A tiller slides on replaceable skids under its two belt cases. Inside each case, three anchors take the skid's screws.

- The case is 157 mm wide inside, between a 20 mm side plate, to which the anchor may be welded, and a removable cover.
- The skid lies under the case's lower edge and is 12 mm thick. One countersunk M12 screw, 35 mm long, comes up through it at each anchor, midway across the case.
- At least 70 mm is free above the lower edge at each place.
- With the whole loaded tiller on one skid, each anchor is pushed up with 7.7 kN.
- 24 a year.

Each anchor is a short beam fixed at one end, because the cover must come off. Flat bar of 40 x 25 mm in S355 gives that with a saw cut, one tapped hole and a bevel at each end.

It is 157 mm long and spans the case, so the skid is backed across its width, but for 10 mm next to the cover, where a bevel stays open. The weld to the side plate carries it. With 7.7 kN at the screw, the root sees 7,700 N x 78.5 mm / 4,167 mm3 = 145 MPa. That holds while the three share the load; a stone under one alone would overload it, unless the case's edges take part.

The push from below pulls at the root's lower edge, and there the skid leaves no room for a fillet. So that edge has a bevel of 10 mm at 45 degrees, which is filled and ground flush. The root's 604 Nm over a lever of 20 mm is then 30 kN, or 76 MPa in 40 x 10 mm of weld. The other end has the same bevel, so either may go to the side plate, in the left case or the right, as long as the bevels face the skid.

The height of 25 mm comes from the screw. Through a 12 mm skid, 23 mm of thread is left, and all of it finds metal. The M12 hole is tapped right through, so dirt can be pushed out, and sits in the middle of the bar, which makes all six alike.

The model, in FreeCAD:

```python
"""Skid bar. y is up and z runs across the case; the origin is the bar's middle, 12.5 above the case's lower edge."""

import FreeCAD as App
import Part
from FreeCAD import Vector

LUG = 20
TOOL_W = 2320
TOOL_Y = 965
CASE_Y = (TOOL_Y + LUG, TOOL_W / 2 - 18)
SKID_BAR = (40, 25)
SKID_BEVEL = 10  # for the weld under the root, ground flush; at both ends, so that the bar needn't be turned round for the other case
LEFT = Vector(0, 1, 0)

CASE_HALF = (CASE_Y[1] - CASE_Y[0]) / 2

part = Part.makeBox(SKID_BAR[0], SKID_BAR[1], 2 * CASE_HALF, Vector(-SKID_BAR[0] / 2, -SKID_BAR[1] / 2, -CASE_HALF))
ends = [
    e
    for e in part.Edges
    if abs(e.CenterOfMass.y + SKID_BAR[1] / 2) < 0.001 and abs(abs(e.CenterOfMass.z) - CASE_HALF) < 0.001
]
part = part.makeChamfer(SKID_BEVEL, ends)
part = part.cut(Part.makeCylinder(12 / 2, SKID_BAR[1], Vector(0, -SKID_BAR[1] / 2, 0), LEFT))

result = part
Part.show(result)
```
